A robot's base joint is driven through a hollow reducer. This gear sits on the end of the reducer's input crank. Heights are from the crank's end face, plus being away from the reducer.

- Crank: 86 mm outside, 64 bore, six M5 threads 12 deep on a 75 mm circle.
- A fixed 60 mm tube passes through the middle.
- Mating gear: module 1.5, 34 teeth, from −1 to +13, on a centre distance of 111 mm.
- Room: reducer casing at −8, ceiling at +20, side wall at radius 93.
- Torque: 56 N·m peak at up to 790 rpm, both directions, in oil.
- The shop can't grind tooth flanks; expect about 0.1% growth in hardening.
- 1,000 a year.

The centre distance fixes the tooth count: 2 × 111 / 1.5 − 34 = 114. Peak force at the teeth is 56 / 0.0855 = 650 N, or about 70 MPa of bending over the 14 mm of shared width. Wear and shock therefore decide the material: 16MnCr5, turned, hobbed and case-hardened.

The flanks stay as hardened, so the teeth are cut 0.10 mm thin to leave room for growth. Only the 86 mm pilot, 3 mm deep over the crank, is ground, true to the finished teeth.

A 6 mm web takes six M5 screws. At about 10 kN each and friction of 0.1 they hold 6 × 10,000 × 0.1 × 0.0375 = 225 N·m. The heads sit in a 92 mm recess, below the gear's end face. The web's 64 mm bore clears the fixed tube by 2 mm all round.

CAD program (CadQuery, mm):

```python
"""Centre wheel 1."""

import math
import cadquery as cq

BACKLASH, QUENCH_GROWTH = 0.02, 0.0004  # off each gear's teeth: of its module, and of its pitch diameter
CLEAR = {5: 5.5}
MODULE, TEETH, START, END = 1.5, 114, -3, 13
CRANK, HOLLOW = 86, 64
LEAD = 0.5

tip = MODULE * (TEETH + 2)
thinning = round(MODULE * (BACKLASH + QUENCH_GROWTH * TEETH), 2)


def polar(radius, angle):
    return radius * math.cos(math.radians(angle)), radius * math.sin(math.radians(angle))


def flank(module, teeth, play, root, top):
    """Points (radius, half the tooth's angle) up an involute flank of 20 degrees."""
    involute = lambda angle: math.tan(angle) - angle
    pressure = math.radians(20)
    base = module * teeth / 2 * math.cos(pressure)
    half = (math.pi / 2 - play / module) / teeth + involute(pressure)
    radii = [root, 0.6 * root + 0.4 * top, top]
    return [(r, half - involute(math.acos(base / r))) for r in radii]


def centre_wheel_section():
    """The half section of a turned piece, with a lead-in chamfer on each square outer edge."""
    outer, seat, bore, recess = tip / 2, CRANK / 2, HOLLOW / 2, CRANK / 2 + 3
    return [
        (outer - LEAD, START), (outer, START + LEAD),
        (outer, END - LEAD), (outer - LEAD, END),
        (recess + LEAD, END), (recess, END - LEAD),
        (recess, 6),
        (bore + LEAD, 6), (bore, 6 - LEAD),
        (bore, LEAD), (bore + LEAD, 0),
        (seat, 0),
        (seat, START + LEAD), (seat + LEAD, START),
    ]


def tooth_gaps():
    """All gaps of a spur gear that has a tooth on +X."""
    points = flank(MODULE, TEETH, thinning, tip / 2 - 2.25 * MODULE, tip / 2 + 0.2 * MODULE)
    left, right = [
        [polar(r, side * (180 / TEETH - math.degrees(half))) for r, half in points]
        for side in (1, -1)
    ]
    gap = (
        cq.Workplane("XY", origin=(0, 0, START))
        .moveTo(*left[0])
        .threePointArc(left[1], left[2])
        .lineTo(*right[2])
        .threePointArc(right[1], right[0])
        .close()
        .extrude(END - START)
        .val()
    )
    return (
        cq.Workplane("XY")
        .polarArray(0, 180 / TEETH, 360, TEETH)
        .eachpoint(lambda place: gap.moved(place))
    )


wheel = (
    cq.Workplane("XZ")
    .polyline(centre_wheel_section())
    .close()
    .revolve(360, (0, 0, 0), (0, 1, 0))
)

# crank screws
wheel = (
    wheel.copyWorkplane(cq.Workplane("XY", origin=(0, 0, 6)))
    .polarArray((CRANK + HOLLOW) / 4, 0, 360, 6)
    .hole(CLEAR[5], 6)
)

result = wheel.cut(tooth_gaps())
```
